We need the cutting plate of a two-handed lopper, which also links the handles' pivots.

Datum: main pivot axis, jaw toward −Y, Z = 0 on the handles' flat backs, with the plate behind them.

- Main post: 31.7 mm. Second post: 17.75 mm, at X −26.2, Y 46.6. Both are glass-filled polyamide, with root fillets standing 1.2 mm proud of Z = 0. They will end 0.1 mm short of your far face, where screw heads of 37 and 23 mm bear.
- Anvil: when shut, your edge lies on its R55 face, centred at X 61, Y −35.5, down to Y −64, where its nose starts to round off, ending at Y −66.4. Below Y −25.5 the anvil also fills its own side of that face behind Z = 0, sweeping back from there in a 10 mm radius, which reaches the level of your far face at Y −33.3.
- Opening stop: an 8 mm pin, which at full opening is centred at X −45.2, Y 55.1 and pushes toward −Y.

Loads: 2.7 kN from wood 40 mm from the main axis, 2.2 kN at the second post, 4.8 kN at the main one. Expect rain and sap. 150,000 a year.

The plate must hold an edge in wet wood and turn on plastic, so it is stainless steel 420, blanked, hardened, ground and PTFE-coated.

Thickness is set by the main post. At 3.8 mm, less 1.2 mm of countersink and the 0.1 mm by which the post stops short, 2.5 mm bears: about 4.8 kN / (31.7 × 2.5) = 61 MPa. That is high for polyamide, so I go no thinner. The holes are 32 and 18 mm, which leaves running play, with about 7 mm or more from each hole to the outline.

The edge follows the anvil's R55 arc. Its last 2 mm or so, at the tip, stand over the anvil's rounded nose and will not cut right through. A single 23° bevel on the back keeps it in the Z = 0 face. At the heel, next to the main hole, the load pulls the steel open, so the corner is a 3 mm radius and the bevel swings out in a cone there. The edge thickens to about 1 mm in the notch, at the price of a less clean cut.

A lobe beside the second hole gives the pin a straight edge at Y 51.1.

The model, in CadQuery:

```python
"""Blade."""

import math
import cadquery as cq


def polar(length, angle):
    """The vector of this length at this angle in the plate's plane."""
    return cq.Vector(length * math.cos(math.radians(angle)), length * math.sin(math.radians(angle)))


MODULE = 4.65
LARGE_Z = 13
SMALL_Z = 10
LINK_ANGLE = 119.3  # main pivot to second pivot, jaws shut
PIVOT = polar(MODULE * (LARGE_Z + SMALL_Z) / 2, LINK_ANGLE)
FACE_AT, FACE_R = cq.Vector(61, -35.5), 55
BLADE_TIP_Y, BLADE_BELLY, BLADE_BACK = -67, (30.8, -18), (29, -1)
LOBE_X, LOBE_Y, TANG_EDGE = -48, 4.5, (-35.8, 20.3)
BLADE_TIP_ROUND, CORNER_ROUND, WAIST_ROUND = 1, 1.5, 10
SHOULDER, THROAT, HEEL_Y = (18.5, 17), (-23, -10), -22
HEEL_ROUND, BEVEL_Y, RUN_OUT_R = 3, -28, 1.5  # the bevel sweeps out in a cone, so that the heel's notch stays thick and round
TANG_R, WAIST_ANGLE = 16, -22
MAIN_HOLE_D, SECOND_HOLE_D = 32, 18  # the main pivot carries twice the load of the second
HOLES = ((cq.Vector(0, 0), MAIN_HOLE_D), (PIVOT, SECOND_HOLE_D))
PLATE_THICK, BEVEL_ANGLE, LAND = 3.8, 23, 0.05
POST_ROUND, POST_SUNK = 2, 0.8  # the fillet at a post's root is partly sunk in the hub's back
COUNTERSINK = POST_ROUND - POST_SUNK  # the plate's hole clears the rest of it


def on_face(y):
    """The point of the anvil's working face, and of the shut cutting edge, at y."""
    return cq.Vector(FACE_AT.x - (FACE_R**2 - (y - FACE_AT.y) ** 2) ** 0.5, y)


def run_out():
    """The centre of the cone in which the bevel ends, just outside the cutting edge."""
    return on_face(BEVEL_Y) + (on_face(BEVEL_Y) - FACE_AT).normalized() * RUN_OUT_R


def plate_outline():
    """Blade, link, tang and stop lobe."""
    tip, heel, lobe = on_face(BLADE_TIP_Y), on_face(HEEL_Y), cq.Vector(LOBE_X, PIVOT.y + LOBE_Y)
    waist = PIVOT + polar(TANG_R, WAIST_ANGLE)
    notch = PIVOT + polar(TANG_R, 180 - math.degrees(math.asin(LOBE_Y / TANG_R)))
    wire = (
        cq.Workplane("XY")
        .moveTo(heel.x, heel.y)
        .threePointArc(on_face((HEEL_Y + BLADE_TIP_Y) / 2), tip)
        .threePointArc(BLADE_BELLY, BLADE_BACK)
        .tangentArcPoint(SHOULDER, relative=False)
        .tangentArcPoint(waist, relative=False)
        .threePointArc(PIVOT + cq.Vector(0, TANG_R), notch)
        .lineTo(lobe.x, lobe.y)
        .threePointArc(TANG_EDGE, THROAT)
        .tangentArcPoint(heel, relative=False)
        .close()
        .val()
    )
    outline = cq.Sketch().face(wire)
    for corner, radius in ((tip, BLADE_TIP_ROUND), (waist, WAIST_ROUND), (notch, CORNER_ROUND), (lobe, CORNER_ROUND), (heel, HEEL_ROUND)):
        outline = outline.vertices(cq.selectors.NearestToPointSelector(corner.toTuple())).fillet(radius).reset()
    return outline


outward = (on_face(BEVEL_Y) - FACE_AT).normalized()
slope = math.tan(math.radians(BEVEL_ANGLE))

blade = cq.Workplane("XY").placeSketch(plate_outline()).extrude(-PLATE_THICK)
for place, d in HOLES:
    blade = (
        blade.copyWorkplane(cq.Workplane("XY"))
        .pushPoints([(place.x, place.y)])
        .cskHole(d, d + 2 * COUNTERSINK, 90)
    )

# the bevel on the back
bevel = (
    cq.Workplane(cq.Plane(FACE_AT, outward, outward.cross(cq.Vector(0, 0, 1))))
    .polyline([
        (FACE_R - PLATE_THICK / slope, -LAND - PLATE_THICK),
        (FACE_R + RUN_OUT_R, -LAND - PLATE_THICK),
        (FACE_R + RUN_OUT_R, RUN_OUT_R * slope - LAND),
    ])
    .close()
    .revolve(60, (0, 0, 0), (0, 1, 0))
)
cone = cq.Solid.makeCone(
    RUN_OUT_R + PLATE_THICK / slope,
    0,
    PLATE_THICK + RUN_OUT_R * slope,
    run_out() - cq.Vector(0, 0, LAND + PLATE_THICK),
    cq.Vector(0, 0, 1),
)

result = blade.cut(bevel).cut(cq.Workplane(obj=cone))
```
